- Joins two neighbouring pouch cells in series in a drone's battery.
- Datum: midway between the two cells; x along the stack, y outward from the stack's middle plane, in mm.
- Tabs: one from each cell, 0.4 thick, at x ±8.8 and from y 6 to 40. They are bent toward each other over the link, each 7.5 long, and laser-welded to it from above.
- Below: a flat plastic comb, which the welding must not burn. Its posts begin at y 42.
- A thin sense lead joins at the outer end.
- Current: 272 A in loaded flight, up to 600 A for 30 s.
- Dry, sealed, vibrating.
- 13 per battery, 26,000 a year; no progressive press tool.

High current and a weld to thin tabs ask for plain copper with a clean, flat top. At 26,000 a year a simple blanking die pays. The links are punched from 3 mm strip and tumbled bright for the laser.

The link is 16 mm wide, so it fits between the upright tabs with about 0.6 mm on each side. Each bent tab then covers it by nearly 7 mm. At 36 mm long it reaches 1 mm past the tabs at both ends, so the whole tab can be welded and there is an edge for the sense lead.

The current crosses 36 × 3 = 108 mm², which is 2.5 A/mm² in flight and 5.6 at the peak. The thickness also leaves solid copper under the weld, which protects the comb. The corners have a 2 mm radius.

The part in FreeCAD (millimetres):

```python
"""Cell link, drawn about its own middle, which lies at y 23 from the brief's datum; z 0 is its underside, on the comb."""

import FreeCAD as App
import Part
from FreeCAD import Vector

CELL_TABS = (6, 40)
LINK_T = 3
LINK_W = 16

LINK_Y = (CELL_TABS[0] - 1, CELL_TABS[1] + 1)
CELL_LINK = (-LINK_W / 2, LINK_W / 2, (LINK_Y[0] - LINK_Y[1]) / 2, (LINK_Y[1] - LINK_Y[0]) / 2, 2)

x0, x1, y0, y1, r = CELL_LINK
link = Part.makeBox(x1 - x0, y1 - y0, LINK_T, Vector(x0, y0, 0))
corners = [e for e in link.Edges if e.BoundBox.ZLength > LINK_T / 2]
link = link.makeFillet(r, corners)

result = link
Part.show(result)
```
